A rubber track with a 68 mm pitch has to be driven forward 680 mm by each turn of its sprocket. Its pitch line lies 12 mm out from the inner face, and its pockets are 20 mm across the track, 40 along it and 15 deep.

The sprocket sits on a hub with a 44 mm pilot, a 92 mm flange and four M10 threads on a 70 mm circle. A guide ring 12 mm wide is welded to each face, flush with the rim. Peak torque is 216 N m, in mud and sand. Two go into each mower, 600 a year.

680 mm a turn at 68 mm pitch means ten teeth and a pitch radius of 108.2 mm. The track's inner face rides 12 mm lower, so the body's radius is 96.2 mm.

A flat plate does the job. I laser-cut it from 12.7 mm S355, which welds well to the rings. The teeth are 13 mm high, 2 mm short of the pocket's floor, and taper from about 32 to 24 mm, so they enter a 40 mm pocket freely even when mud has stretched the track. Sideways they have 3.65 mm each side. If one tooth took the whole 2,000 N pull at its tip, its root would see only about 12 MPa.

The middle is bored 44.5 mm for the pilot, with four 11 mm holes. Five curved windows between hub flange and guide rings take out 0.7 kg and leave spokes about 20 mm wide.

The model, in CadQuery:

```python
"""Sprocket."""

import math
import cadquery as cq

THICK = 12.7
CLEAR = {3: 3.4, 4: 4.5, 5: 5.5, 6: 6.6, 8: 9, 10: 11, 12: 13}  # clearance holes
TRACK_PITCH = 68
CORD = 12
TEETH = 10
TOOTH_H = 13
TOOTH_ROOT = 32
TOOTH_TIP = 24
SPROCKET_R = TEETH * TRACK_PITCH / (2 * math.pi) - CORD
HUB_PILOT = 44
HUB_PCD = 70


def polar(r, angle, centre=(0, 0)):
    return centre[0] + r * math.cos(math.radians(angle)), centre[1] + r * math.sin(math.radians(angle))


def ring_of(pcd, count, start=45, centre=(0, 0)):
    return [polar(pcd / 2, start + 360 * k / count, centre) for k in range(count)]


def arc_slot(r, start, size, width):
    """A round-ended slot along an arc about the origin."""
    inner, outer, end = r - width / 2, r + width / 2, start + size
    return (
        cq.Workplane("XY")
        .moveTo(*polar(inner, start))
        .threePointArc(polar(inner, start + size / 2), polar(inner, end))
        .threePointArc(polar(width / 2, end + 90, polar(r, end)), polar(outer, end))
        .threePointArc(polar(outer, start + size / 2), polar(outer, start))
        .threePointArc(polar(width / 2, start - 90, polar(r, start)), polar(inner, start))
        .close()
        .extrude(THICK)
    )


tooth = (
    cq.Workplane("XY", origin=(SPROCKET_R, 0, 0))
    .polyline([(-4, -TOOTH_ROOT / 2 - 1), (TOOTH_H, -TOOTH_TIP / 2), (TOOTH_H, TOOTH_TIP / 2), (-4, TOOTH_ROOT / 2 + 1)])
    .close()
    .extrude(THICK)
)

sprocket = cq.Workplane("XY").circle(SPROCKET_R).extrude(THICK)
for k in range(TEETH):
    sprocket = sprocket.union(tooth.rotate((0, 0, 0), (0, 0, 1), 90 + 360 * k / TEETH))
for k in range(5):
    sprocket = sprocket.cut(arc_slot(68, 72 * k + 1, 34, 24))
sprocket = sprocket.cut(cq.Workplane("XY").circle(HUB_PILOT / 2 + 0.25).extrude(THICK))
sprocket = sprocket.cut(
    cq.Workplane("XY").pushPoints(ring_of(HUB_PCD, 4)).circle(CLEAR[10] / 2).extrude(THICK)
)

result = sprocket
```
